Job: drive the ball screw nut that lifts a robot's tool shaft, 16 mm a turn. Heights are measured from the belt's lower edge.

The nut hangs from above. Its end face is at 8, is 32.5 across and has six M3 threads on 12.5 radius; screws can only come from below. A fixed flange with screw heads ends at 14.5. Below, other screws turn, with their heads up to −15.6. The 16 mm shaft runs through.

The belt is 3GT, 9 wide and 339 long. It comes from a flanged 34-tooth motor pulley about 114 mm away, adjustable by 2 mm each way. At 5,000 rpm the shaft should make at least 1,000 mm/s, and the motor's 0.32 N m should give at least 110 N with 85 % efficiency. Peak motor torque is 1 N m. The drive starts and stops several times a second, so keep inertia low. Quantity 1,200 a year.

The tooth count has to suit both the speed and the nut. With 40 teeth the shaft makes 5,000/60 x 16 x 34/40 = 1,133 mm/s, and the force is 0.32 x 40/34 x 2π/0.016 x 0.85 = 126 N. With 38 teeth the metal between the grooves and the nut's register would be under 0.4 mm; 40 teeth leave 1.3.

The body is a plain toothed disc from −1 to 10. Its top 2 mm fit over the nut's end with a 32.52 register, which centres it. Six 3.4 mm holes go right through for screws from below. The 18 mm bore clears the shaft by 1 mm.

Flanges are left off, since the motor pulley guides the belt, and that keeps the diameter and inertia down. For the same reason it is 7075, turned from toothed bar and anodised against wear.

The part in FreeCAD (millimetres):

```python
"""Lift nut pulley."""

import math

import FreeCAD as App
import Part
from FreeCAD import Vector


def circle(radius, count):
    """Evenly spaced points on a bolt circle."""
    turns = [math.radians(360 * k / count) for k in range(count)]
    return [(radius * math.cos(a), radius * math.sin(a)) for a in turns]


CLEAR = {3: 3.4, 4: 4.5, 5: 5.5, 6: 6.6, 8: 9}
BELT_PITCH = 3
CORD_DEPTH = 0.38
GROOVE = dict(bottom=0.85, flank=1.52, offset=0.61, tip=0.25, play=0.02)  # radii of the 3GT tooth, 1.14 high; the groove has this play a side
Z_BELT = dict(width=9, z=265, large=40)


def pitch_r(teeth):
    return teeth * BELT_PITCH / math.pi / 2


def tip_r(teeth):
    return pitch_r(teeth) - CORD_DEPTH


SHAFT_D = 16
NUT = dict(spigot=32.5, face_bolts=circle(12.5, 6))
SCREW_NUT_OUT = 14
DECK_Z = 287


def holes(points, d, z0, z1):
    return [Part.makeCylinder(d / 2, z1 - z0, Vector(x, y, z0)) for x, y in points]


def towards(start, end, distance):
    return start + (end - start).normalize() * distance


def turn(point, angle):
    return App.Rotation(Vector(0, 0, 1), angle).multVec(point)


def pulley_section(teeth):
    """Across a pulley with the 3GT groove: a round bottom, two flanks and two rounded tips, all tangent. A groove lies on +x."""
    rim, flank, bottom = tip_r(teeth), GROOVE["flank"] + GROOVE["play"], GROOVE["bottom"] + GROOVE["play"]
    flank_centre = Vector(rim, -GROOVE["offset"], 0)
    bottom_centre = Vector(rim - math.sqrt((flank - bottom) ** 2 - GROOVE["offset"] ** 2), 0, 0)
    a, b, c = rim - GROOVE["tip"], flank_centre.Length, flank + GROOVE["tip"]
    tip_centre = turn(flank_centre * (a / b), math.degrees(math.acos((a * a + b * b - c * c) / (2 * a * b))))
    low = towards(flank_centre, bottom_centre, flank)
    high = towards(flank_centre, tip_centre, flank)
    land = tip_centre * (rim / a)

    def other(p):
        return Vector(p.x, -p.y, 0)

    arcs = [
        (other(land), other(high), other(tip_centre)),
        (other(high), other(low), other(flank_centre)),
        (other(low), low, bottom_centre),
        (low, high, flank_centre),
        (high, land, tip_centre),
        (land, turn(other(land), 360 / teeth), Vector(0, 0, 0)),
    ]
    pitch = [(p, towards(centre, (p + q) * 0.5, (p - centre).Length), q) for p, q, centre in arcs]
    edges = [
        Part.Arc(*[turn(p, 360 * k / teeth) for p in points]).toShape()
        for k in range(teeth)
        for points in pitch
    ]
    return Part.Face(Part.Wire(edges))


SCREW_FACE_Z = DECK_Z - SCREW_NUT_OUT
REGISTER = NUT["spigot"] + 0.02
PULLEY_BORE_NUT = SHAFT_D + 2

face = SCREW_FACE_Z - Z_BELT["z"]

section = pulley_section(Z_BELT["large"])
section.translate(Vector(0, 0, -1))
pulley = section.extrude(Vector(0, 0, face + 3))

# Bore, then the register for the nut's spigot with its lead-in
pulley = pulley.cut(Part.makeCylinder(PULLEY_BORE_NUT / 2, face + 5, Vector(0, 0, -2)))
pulley = pulley.cut(Part.makeCylinder(REGISTER / 2, 1.7, Vector(0, 0, face)))
pulley = pulley.cut(Part.makeCone(REGISTER / 2, REGISTER / 2 + 0.3, 0.3, Vector(0, 0, face + 1.7)))

for hole in holes(NUT["face_bolts"], CLEAR[3], -2, Z_BELT["width"] + 5):
    pulley = pulley.cut(hole)

result = pulley
Part.show(result)
```
